- Encloses the lens stack of a high-power microscope objective and clamps it against the mount.
- Datum: the mount's lower end, 17.4 mm across, with a 15 × 0.5 mm thread 5 mm deep. The floor of that socket is the stack's upper stop.
- Stack: 12.45 mm across and 20 mm long, from 5 mm above the datum to 15 mm below it. It is loaded from above.
- At its lower end the stack steps down to a nose 10.9 mm across, which stays this wide for 2 mm and must stick out.
- The specimen lies 19.6 mm below the datum.
- The cells must sit in line and without end play, whatever the small errors in length.
- Handled with bare fingers. 1,500 a year.

The stack has to be pinched, so nothing else may stop the barrel first. Its shoulder stays 0.3 mm clear of the mount, and its thread ends 1 mm short of the socket's floor. All the tightening goes into the cells.

A 12.5 mm bore lines them up. At the bottom, a lip 1 mm thick with an 11 mm hole catches the stack and lets the 10.9 mm nose through. The barrel then ends 16 mm below the mount, 3.6 mm from the specimen.

The outside is 16.2 mm, a little less than the mount. The thinnest wall, at the groove behind the thread, is about 0.9 mm.

It is turned from brass bar, with bore and thread in one chucking so that the lenses follow the mount's axis, and nickel plated against fingers.

The model, in FreeCAD:

```python
"""High barrel. Its origin lies on the axis, 13.5 mm (mount_l) above the mount's lower end; z points up, away from the specimen."""

from math import copysign

import FreeCAD as App
import Part
from FreeCAD import Vector

EDGE = 0.3
BARREL_THREAD = (15, 0.5)
HIGH = dict(mount_l=13.5, barrel_d=16.2, end=29.5)
STACK_D = 12.5
STACK_LIP_D = 11
STACK_LIP = 1
BARREL_SPIGOT_L = 4


def half(*corners):
    """Half section of a turned piece, through corners (diameter, z)."""
    points = [Vector(d / 2, 0, z) for d, z in corners]
    return Part.Face(Part.makePolygon(points + points[:1]))


def relief(thread):
    """Width and depth of the groove in which a male thread ends."""
    return max(0.9, round(1.3 * thread[1], 1)), round(0.65 * thread[1], 2)


def spigot(thread, shoulder, tip):
    """Corners of a male thread from shoulder to tip: relief, thread, lead chamfer."""
    d, (width, depth), way = thread[0], relief(thread), copysign(1, tip - shoulder)
    start = shoulder + way * width
    return [(d - 2 * depth, shoulder), (d - 2 * depth, start), (d, start), (d, tip - way * depth), (d - 2 * depth, tip)]


def objective_barrel(barrel_d, mount_l, end):
    """Its shoulder stays clear of the mount, so that the thread clamps the cells."""
    shoulder, top = -mount_l - EDGE, BARREL_SPIGOT_L - mount_l
    lip = STACK_LIP - end
    section = half(
        (STACK_LIP_D, -end), (barrel_d, -end), (barrel_d, shoulder), *spigot(BARREL_THREAD, shoulder, top),
        (STACK_D, top), (STACK_D, lip), (STACK_LIP_D, lip),
    )
    barrel = section.revolve(Vector(0, 0, 0), Vector(0, 0, 1), 360)
    bottom = [e for e in barrel.Edges if e.BoundBox.ZMax < lip - STACK_LIP / 2]
    rim = max(bottom, key=lambda e: e.Length)
    return barrel.makeFillet(0.6, [rim])


result = objective_barrel(**HIGH)
Part.show(result)
```
